- Datum: a vertical swing axis, at the seam between two halves of a robot's right shoulder link. "Out" is toward the arm (-x), y rearward, z up. This is the upper half.
- Above: a plain bush on the swing axis, 8 mm bore, from z 12 to 15. It steadies the link against about 6 N sideways.
- Inside: a servo case from 12.5 in to 11.5 out, y -11 to 19, up to z 10; its axis is at y 9, z 0. Its idler, 12 mm across, reaches 15.5 in.
- On that axis: a bearing 21 x 4 mm, 20 to 24 out, and a coil of flat cable in a 21 mm space inboard of it. The arm's stem leaves the bearing outward, 16.7 mm thick; its 20 mm collar starts 26 out.
- A ring turns there too, 12.1 to 14.4 out and 17.5 mm across, with a lug 30 degrees wide and 11 mm in radius. Its flange, 20.2 mm across, follows from 14.4 to 15.2 out. The lug points down in mid-travel. This half must stop it after 278 degrees in all, against 0.9 N m.
- Lower half: holes for 2.2 mm screws at 15.5 out, y -6.2 and at 3 out, y 25.2.
- Make 10,000 a year.

The bush above and the servo below leave 2 mm between them. A flat roof at z 11.6 fits there: it has the ABS moulding's 1.5 mm skin, thinned to 1.1 mm in a strip over coil and bearing, and clears the bush by 0.4 mm. The pivot grows from it to z 15. It is 7.8 mm across at its tip, with slight draft, and hollow, so that the roof does not sink.

The lug takes 30 of 360 degrees and travels 278, which leaves 52 for the stop. A block of that width hangs under the roof, straight above the axis. At stall the lug presses on it with 0.9 N m / 10 mm = 90 N, on 2 x 1.95 mm: 23 MPa. ABS bears that, but a hard shove by hand could exceed it and needs a test.

Ribs and pocket hold the servo, a groove traps the bearing, and two thin ribs close the coil's cage. One screw sits in a deep well, the other on a lug behind the skin.

The bearing's seat is cored from below, between the groove's two end walls. Left solid, it would be up to 5 mm thick beside the 1.5 mm skin, and would sink and pull the groove out of round. A 1.2 mm front wall stays, and the cage's two ribs, about 1.2 mm thick, run on to the outer end wall. The roof carries the bearing at its top, and the ribs carry it 45 degrees to each side.

The model, in CadQuery:

```python
"""Right link top."""

import math
import cadquery as cq

DRAFT, LEAST_DRAFT, LEAN = 0.7, 0.55, 1.5  # on ribs and bosses; in bores and on tall ribs; on skins at their seam
ARM_WALL = 1.5
RIB = 1.2
FIT = 0.1
GAP = 0.6
TIGHT = 0.04
LEAD_IN = 0.4  # at the mouths of sockets and seats
SMALL = dict(pilot=1.7, clear=2.6, boss=4.4, well=4.7)
SERVO_HEAD, SERVO_TAIL, SERVO_W, SERVO_D, SERVO_R = 10, 20, 20, 24, 3
HORN_D, HORN_FACE, HORN_GRIP = 12, 15, 2.4
PITCH_RANGE = (-70, 200)
OVERRUN = 4
LINK_L, PITCH_OFFSET = 55, 9  # the centre of the arm's shoulder ball from the swing axis, outward and rearward
LINK = [(-19, -2, 9, -6, 5, 0.6, 0.7), (-17, -8.5, 18, -13, 12, 0.66, 0.78), (-12, -14.7, 21.5, -19.5, 18, 0.68, 0.8), (-6, -18, 22, -23, 19, 0.64, 0.78),
        (0, -19, 22, -24.3, 19, 0.62, 0.76), (10, -17.5, 22, -21, 18, 0.64, 0.76),
        (19, -12.5, 22, -15.5, 16, 0.66, 0.7), (27, -3.5, 21.6, -12.6, 13, 0.62, 0.62)]
LINK_TOP, LINK_END = 11.6, 25.5
PIVOT_D = 8
PIVOT_H = 3.4
LINK_SCREW, LINK_LUG = (15.5, -6.2), (3, 25.2)
PITCH_SERVO_X = -0.5
STEM_BEARING_D = 21
STEM_BEARING_W = 4
STEM_BEARING_X = 20
STOP_D = 17.5
STOP_W = 2.3
STOP_LUG_ANGLE = 30
STOP_FLANGE = 0.8
CAGE_D = 21
CAGE_RIBS = (-7.5, 7.5)


def tan(degrees):
    return math.tan(math.radians(degrees))


def ring(row, mid, lean):
    """The half beyond v = mid of a rounded outline; row: s, u0, u1, v0, v1, fullness toward u0 and u1 (0.55 is an ellipse)."""
    s, u0, u1, _, v1, k0, k1 = row
    u, h = (u0 + u1) / 2, v1 - mid
    return (
        cq.Workplane("YZ", origin=(s, 0, 0))
        .moveTo(u1, mid)
        .bezier([(u1 - lean * k1 * h, mid + k1 * h), (u + k1 * (u1 - u), v1), (u, v1)], includeCurrent=True)
        .bezier([(u + k0 * (u0 - u), v1), (u0 + lean * k0 * h, mid + k0 * h), (u0, mid)], includeCurrent=True)
        .close()
        .val()
    )


def sections(rows, inset, count):
    """Evenly spaced rows on smooth curves through the given ones, moved inward by inset, each with the slope of its skin."""
    steps = [math.hypot(b[0] - a[0], max(abs(q - p) for p, q in zip(a[1:5], b[1:5]))) for a, b in zip(rows, rows[1:])]
    rates = [[(q - p) / h for p, q in zip(a, b)] for a, b, h in zip(rows, rows[1:], steps)]
    slopes = [rates[0], *([2 * p * q / (p + q) if p * q > 0 else 0 for p, q in zip(a, b)] for a, b in zip(rates, rates[1:])), rates[-1]]
    even, out = [], []
    for i in range(count):
        run, k = i * sum(steps) / (count - 1), 0
        while k < len(steps) - 1 and run > steps[k]:
            run, k = run - steps[k], k + 1
        t, h = run / steps[k], steps[k]
        even.append([(1 + 2 * t) * (1 - t) ** 2 * a + t * (1 - t) ** 2 * h * p + t * t * (3 - 2 * t) * b + t * t * (t - 1) * h * q
                     for a, b, p, q in zip(rows[k], rows[k + 1], slopes[k], slopes[k + 1])])
    for i, r in enumerate(even):
        a, b, ways = even[max(i - 1, 0)], even[min(i + 1, count - 1)], (-1, 1, -1, 1)
        angles = [math.atan2(way * (b[j] - a[j]), b[0] - a[0]) for j, way in enumerate(ways, 1)]
        mean = sum(angles) / 4
        moves = [inset * min((1 - math.sin(mean) * math.sin(angle)) / math.cos(angle), 1.5) for angle in angles]
        out.append(([r[0] + inset * math.sin(mean), *(e - way * m for e, way, m in zip(r[1:5], ways, moves)), *r[5:]], mean))
    return out


def hull(rows, inset=0, count=10):
    """A smooth solid through the upper halves of rows, drafted from the seam; inset: the room inside, which reaches past the seam."""
    seam = -0.3 if inset else 0
    wires = [ring(row, seam, tan(LEAN) / max(math.cos(slope), 0.25)) for row, slope in sections(rows, inset, count)]
    return cq.Workplane(obj=cq.Solid.makeLoft(wires))


def peg(at, z0, z1, d, draft=DRAFT):
    """A round upright pin from z0, where it is d across, to z1; it grows by the draft on its way."""
    length = abs(z1 - z0)
    way = cq.Vector(0, 0, 1 if z1 > z0 else -1)
    return cq.Workplane(obj=cq.Solid.makeCone(d / 2, d / 2 + length * tan(draft), length, cq.Vector(*at, z0), way))


def hole(at, z0, z1, d):
    return cq.Workplane("XY", origin=(*at, z0)).circle(d / 2).extrude(z1 - z0)


def pitch_hole(x0, x1, d):
    """A round hole along the pitch axis."""
    return cq.Workplane("YZ", origin=(x0, PITCH_OFFSET, 0)).circle(d / 2).extrude(x1 - x0)


def rib(xs, ys, zs, draft=DRAFT):
    """A block within three ranges that grows by the draft on its way up."""
    (x0, x1), (y0, y1), (z0, z1) = xs, ys, zs
    grow = (z1 - z0) * tan(draft)
    return (
        cq.Workplane("XY", origin=((x0 + x1) / 2, (y0 + y1) / 2, z0))
        .rect(x1 - x0, y1 - y0)
        .workplane(offset=z1 - z0)
        .rect(x1 - x0 + 2 * grow, y1 - y0 + 2 * grow)
        .loft(ruled=True)
    )


def span(size, middle=0):
    return middle - size / 2, middle + size / 2


def servo_room():
    """The pocket for a servo's case, drafted from its middle toward both flanks."""
    flank = SERVO_W / 2 + FIT
    grow = (flank + 1) * tan(LEAST_DRAFT)
    length, middle = SERVO_HEAD + SERVO_TAIL + FIT, PITCH_OFFSET + (SERVO_HEAD - SERVO_TAIL) / 2
    case = (
        cq.Workplane("XY", origin=(PITCH_SERVO_X, middle, 0))
        .box(SERVO_D + 1, length + 0.4, 2 * flank)
        .edges("|X")
        .fillet(SERVO_R + 0.1)
    )
    half = rib(span(SERVO_D + FIT + 2 * grow, PITCH_SERVO_X), span(length + 2 * grow, middle), (0, flank + 1), -LEAST_DRAFT)
    return case.intersect(half.union(half.mirror("XY")))


STEM_END = PITCH_SERVO_X + HORN_FACE - LINK_L
STOP_X = STEM_END - HORN_GRIP  # the stem's tip, and the stop ring's inner face
FLANGE_X = STOP_X + STOP_W
COIL_X = FLANGE_X + STOP_FLANGE + LINK_L, STEM_BEARING_X - FIT / 2 - RIB  # the room for the flex, in the link


def link_skin(inset=0):
    ends = rib((LINK[0][0] + 0.05 + 1.05 * inset, LINK_END - inset), (-40, 40), (-1, LINK_TOP - inset), -DRAFT)
    return hull(LINK, inset, 12).intersect(ends)


def pitch_stop():
    """The block under the link's roof that the stop ring's lug meets at both ends of the pitch."""
    free = PITCH_RANGE[1] - PITCH_RANGE[0] + 2 * OVERRUN + STOP_LUG_ANGLE
    first, last = span(360 - free)
    x0, x1 = STOP_X + LINK_L - 0.2, FLANGE_X + LINK_L - 0.3
    angles = [math.radians(first + (last - first) * k / 3) for k in range(4)]
    return (
        cq.Workplane("YZ", origin=(x0, PITCH_OFFSET, 0))
        .polyline([(0, 0), *((-110 * math.sin(a), 110 * math.cos(a)) for a in angles)])
        .close()
        .extrude(x1 - x0)
        .cut(pitch_hole(0, LINK_END, STOP_D + GAP))
    )


def link_lug(y0, y1):
    """The rounded lug for the rear screw, flush with the seam."""
    shrink = ARM_WALL * tan(DRAFT)
    foot, top = (cq.Sketch().rect(SMALL["boss"] - 2 * m, y1 - y0 - 2 * m).vertices().fillet(2 - m) for m in (0, shrink))
    return (
        cq.Workplane("XY", origin=(LINK_LUG[0], (y0 + y1) / 2, 0))
        .placeSketch(foot, top.moved(cq.Location(cq.Vector(0, 0, ARM_WALL))))
        .loft(ruled=True)
    )


def make_left_link_top():
    """The top of the shoulder link: it cradles the pitch servo and the stem's bearing, and cages the bus's coil."""
    far = 26
    front, rear, seat = PITCH_OFFSET - SERVO_TAIL, PITCH_OFFSET + SERVO_HEAD, span(STEM_BEARING_W + FIT, STEM_BEARING_X + STEM_BEARING_W / 2)
    ribs = [rib(span(RIB, x), ys, (0.5, far)) for x in (-4, 7) for ys in ((-22, front + 5), (rear - 4, 24))]
    ribs.append(rib((-20, PITCH_SERVO_X - SERVO_D / 2 + 2), span(RIB, -3), (0.5, far)))
    # From the screw's boss to the servo's face: it holds the servo, and with it the arm, against a pull
    ribs.append(rib((PITCH_SERVO_X + SERVO_D / 2, LINK_SCREW[0] - SMALL["pilot"]), span(RIB, LINK_SCREW[1]), (0.5, far)))
    # The bearing's seat is cored, so that it does not sink; the cage's ribs run on through it and carry the bearing
    seat_core = rib((seat[0], 28), (PITCH_OFFSET - STEM_BEARING_D / 2, 26), (-1, far + 1), -DRAFT)
    ribs.append(rib((seat[0] - RIB, 27), (PITCH_OFFSET - STEM_BEARING_D / 2 - RIB, 25), (0, far)).cut(seat_core))
    ribs += [rib((COIL_X[0] + 0.3, LINK_END), span(RIB - 0.2, PITCH_OFFSET + y), (1, far)) for y in CAGE_RIBS]
    ribs += [peg(LINK_SCREW, 0, far, SMALL["well"] + 2 * RIB), pitch_stop()]

    room = link_skin(ARM_WALL)
    for each in ribs:
        room = room.cut(each)

    pivot = (
        peg((0, 0), LINK_TOP + PIVOT_H, LINK_TOP - 1, PIVOT_D - 0.2, LEAST_DRAFT)
        .faces(">Z")
        .edges()
        .chamfer(2 * LEAD_IN)
    )
    return (
        link_skin()
        .union(link_lug(rear + 1, LINK_LUG[1] + 2.4))
        .cut(room)
        .cut(servo_room())
        .cut(pitch_hole(PITCH_SERVO_X - HORN_FACE - 0.4, 0, HORN_D + 1))  # clears the idler
        .cut(pitch_hole(*seat, STEM_BEARING_D + TIGHT))
        .cut(pitch_hole(seat[0] - 2, LINK_END + 1, STEM_BEARING_D - 2))
        .cut(pitch_hole(FLANGE_X + LINK_L - 0.3, COIL_X[1], CAGE_D))
        .union(pivot)
        .cut(peg((0, 0), LINK_TOP + PIVOT_H - RIB, LINK_TOP - 2, PIVOT_D - 3.4))
        .cut(peg(LINK_SCREW, ARM_WALL, far, SMALL["well"]))
        .cut(hole(LINK_SCREW, -1, ARM_WALL + 1, SMALL["clear"]))
        .cut(hole(LINK_LUG, -1, 3, SMALL["clear"]))
    )


result = make_left_link_top().mirror("YZ")
```
